A robot's hub motor has a fixed, hollow 16 mm shaft with two flats 14 mm apart and 30 mm long, and this part clamps it from below into a carrier. The carrier's groove takes the top 4 mm of the shaft, and its two M8 threads lie 16 mm either side of the shaft's axis; because the shaft is hollow, the screws may have only 8 N m. The clamp must hold 12 N m of motor torque and, if the robot tips onto one wheel, 700 N acting 42 mm beyond the middle of the flats. It moves in a floor notch 60 mm long across the shaft, and the turning hub begins 4.5 mm beyond the flats. The robots need 300 a year.

With so little screw torque allowed, the cap must put all its force on the flat. I mill it from 6061-T6 bar, 30 × 52 × 22 mm. Its groove is 16.2 mm wide and 9 mm deep. Together with the carrier's 4 mm that makes 13 mm for a 14 mm shaft, so a 1 mm gap remains and the screws always pinch the shaft.

At 8 N m each M8 pulls about 8 / (0.2 × 0.008) = 5,000 N, so the pair gives 10 kN. The two flats are 7.7 mm wide and start to open at 2 × 10,000 × 7.7 mm / 6 = 26 N m of motor torque, against 12. Along their 30 mm length only the upper flat, in the carrier, counts: both screws stand at the middle of that length, so the cap can rock with the shaft. That flat starts to open at 10,000 × 30 mm / 6 = 50 N m, against 700 × 42 mm = 29. Below the groove 13 mm of metal remains. The 9 mm screw holes leave 3.4 mm of wall beside it.

The model, in build123d:

```python
"""Axle cap."""

from build123d import *

CLEAR = {3: 3.4, 4: 4.5, 5: 5.5, 6: 6.6, 8: 9}  # clearance holes, ISO 273
WHEEL_D = 160
CARRIER, CARRIER_Z = (30, 132, 70), 83
AXLE_D, AXLE_FLATS, CAP, CAP_SCREW = 16, 14, (52, 22), 16
AXLE_Z = WHEEL_D / 2
CAP_Z = CARRIER_Z - 1 - CAP[1]
UP = (Align.CENTER, Align.CENTER, Align.MIN)

with BuildPart() as cap:
    with BuildSketch():
        RectangleRounded(CARRIER[0], CAP[0], 4)
    extrude(amount=CAP[1])
    with Locations((0, 0, AXLE_Z - AXLE_FLATS / 2 - CAP_Z)):
        Box(CARRIER[0], AXLE_D + 0.2, CAP[1], align=UP, mode=Mode.SUBTRACT)
    with Locations((0, CAP_SCREW), (0, -CAP_SCREW)):
        Hole(CLEAR[8] / 2)

result = cap.part
```
